An upright beside the door of a switchgear box. It seals the door's edge against pigment dust and gives the lock a hold.

- Datum: the door's edge (positive toward its middle) and its outer face (positive inward).
- Door: edges folded back 22 mm. On its back, which is at 2 mm, a foam strip 6 mm thick runs from 24 to 32 mm in. It should be squeezed to 4 mm.
- Hinge side: the pivot is 14 mm in and 12 mm deep, and the door opens by 113°.
- Lock side: the cam pulls at a depth of 34 mm and reaches to 12 mm from the door's edge.
- Wall: its opening ends 4 mm outside the door's edge, and its inner face is at 2 mm.
- Bars above and below are 532 mm apart. The door's upper and lower edges run 1.6 mm from them.
- Rails: one along each bar, from upright to upright, forms a gutter 20 mm high with a lip at the same depth as the upright's. From 8 to 16 mm off the bar, this lip runs on 12 mm past the rail's ends, to carry the foam round the corners.
- One upright on each side of the door: 120 a year.

The door's folded edge needs room to turn, and the foam needs a firm face. A channel with a lip gives both, so I laser cut this from 2 mm DC01 and fold it three times.

The outer flange meets the wall 8 to 10 mm outside the door's edge, hidden behind the wall. The floor's back is at 34 mm, where the lock's cam bears on it. On the hinge side the door's corner swings on a radius of √(14² + 12²) = 18.4 mm, and the floor is 20 mm from the pivot.

The inner flange comes forward at 36 mm and ends in a 12 mm lip. Its face lies 6 mm behind the door's front, so the foam is squeezed from 6 to 4 mm.

At both ends the lip and the front of the inner flange are cut away over 16 mm, to let the door's upper and lower folds pass. The ends of the rails' lips back the foam there. With both ends alike, one piece turned over serves either side.

CAD program (CadQuery, mm):

```python
"""Gutter stile."""

import cadquery as cq

SIDES = (-1, 1)
SHEET = 2
BEND_R = 2
DOOR_DEPTH = 22
KEEPER_T = 12
LOCK_GRIP = DOOR_DEPTH + KEEPER_T
SWITCH_DOOR_Z = (795, 1327)
FOAM_GAP = 4
SEAL_LIP = 12
GUTTER_OUT, GUTTER_IN, GUTTER_H = 10, 36, 20  # round the switchgear door, from its edges


def make_gutter_stile():
    """Stands between the pivot bars, with the door's edge on x = 0 and its face on y = 0; the lock's cam shuts behind it."""
    h, bend = SWITCH_DOOR_Z[1] - SWITCH_DOOR_Z[0], SHEET + BEND_R
    lip_x, lip_y = GUTTER_IN - SEAL_LIP, SHEET + FOAM_GAP
    outer = [(GUTTER_IN, lip_y), (GUTTER_IN, LOCK_GRIP), (-GUTTER_OUT, LOCK_GRIP)]
    inner = [
        (-GUTTER_OUT + SHEET, LOCK_GRIP - SHEET),
        (GUTTER_IN - SHEET, LOCK_GRIP - SHEET),
        (GUTTER_IN - SHEET, lip_y + SHEET),
    ]
    stile = (
        cq.Workplane("XY")
        .polyline([
            (lip_x, lip_y),
            *outer,
            (-GUTTER_OUT, SHEET),
            (-GUTTER_OUT + SHEET, SHEET),
            *inner,
            (lip_x, lip_y + SHEET),
        ])
        .close()
        .extrude(h / 2, both=True)
    )
    for corners, r in ((inner, BEND_R), (outer, bend)):
        for x, y in corners:
            stile = stile.edges("|Z").edges(cq.selectors.NearestToPointSelector((x, y, 0))).fillet(r)

    notch_h = GUTTER_H - bend
    for s in SIDES:  # the door's upper and lower edges pass here
        notch = (
            cq.Workplane("XY", origin=(0, 0, s * (h - notch_h) / 2))
            .box(GUTTER_IN, LOCK_GRIP - 2 * bend, notch_h, centered=(False, False, True))
        )
        stile = stile.cut(notch)
    return stile


result = make_gutter_stile()
```
